Under each rotor of a spraying drone a nozzle hangs on the end of a thin-walled aluminium rod. Your part joins the two.

Datum: the rod's lower end, z = 0, on its axis. The rod is 18 mm outside and 16 mm inside; a slot for the hose begins 28.5 mm above its end. The nozzle's spigot slides 12 mm up into the rod. Below the joint its neck is also 18 mm outside for 10 mm, then widens to 20 mm.

The nozzle assembly weighs about 40 g. The real load is the operator's hand, twisting the quarter-turn cap: the nozzle must not turn, because its flat fan has to stay across the flight path. It must still be possible to set that angle, and to change a nozzle in the field with one hex key. Pesticide drips over everything. Quantity: 3,000 a year.

The joint must hold against twist, yet be free to set at any angle. A slit collar does that: one screw closes it on rod and neck together, and nothing has to line up.

It is 14 mm high and sits half on each, so it grips 7 mm of the rod and 7 mm of the 10 mm neck. The nozzle's spigot backs up the rod's thin wall under the grip. The bore is 18 mm, and the ring 22.5 mm outside, which leaves a 2.25 mm wall that bends shut easily.

The ear is 11 mm wide with a 2 mm slit. An M3 screw crosses it 13.5 mm from the axis, through a 3.4 mm hole on one side and into a thread on the other. The threaded half is 4.5 mm thick, so no loose nut can be lost in the field. Fillets of 1.6 mm ease the corner between ring and ear.

I mill it from 6061-T6 and anodise it against the spray.

The model, in build123d:

```python
"""Rod clamp. A slit collar that grips the rod's end and the nozzle's neck together."""

from build123d import *

CLEAR = {3: 3.4, 4: 4.5, 5: 5.5}
ROD_D = 18
ROD_CLAMP_D, ROD_CLAMP_H, ROD_CLAMP_EAR, ROD_CLAMP_W, ROD_CLAMP_SLIT = 22.5, 14, 13.5, 11, 2
UP = (Align.CENTER, Align.CENTER, Align.MIN)
CUT = Mode.SUBTRACT


def rod(d, a, b, mode=Mode.ADD):
    """A cylinder, or with CUT a hole, from a to b."""
    way = Vector(b) - Vector(a)
    with Locations(Plane(a, z_dir=way)):
        Cylinder(d / 2, way.length, align=UP, mode=mode)


with BuildPart() as p:
    with BuildSketch() as sketch:
        Circle(ROD_CLAMP_D / 2)
        Rectangle(ROD_CLAMP_EAR + 3.5, ROD_CLAMP_W, align=(Align.MIN, Align.CENTER))
        fillet([v for v in sketch.vertices() if abs(abs(v.Y) - ROD_CLAMP_W / 2) < 1e-4 and v.X < ROD_CLAMP_EAR], 1.6)
        Circle(ROD_D / 2, mode=CUT)
        Rectangle(ROD_CLAMP_D, ROD_CLAMP_SLIT, align=(Align.MIN, Align.CENTER), mode=CUT)
    extrude(amount=ROD_CLAMP_H / 2, both=True)
    rod(CLEAR[3], (ROD_CLAMP_EAR, 0, 0), (ROD_CLAMP_EAR, -ROD_D, 0), CUT)
    rod(3, (ROD_CLAMP_EAR, 0, 0), (ROD_CLAMP_EAR, ROD_D, 0), CUT)

result = p.part
```
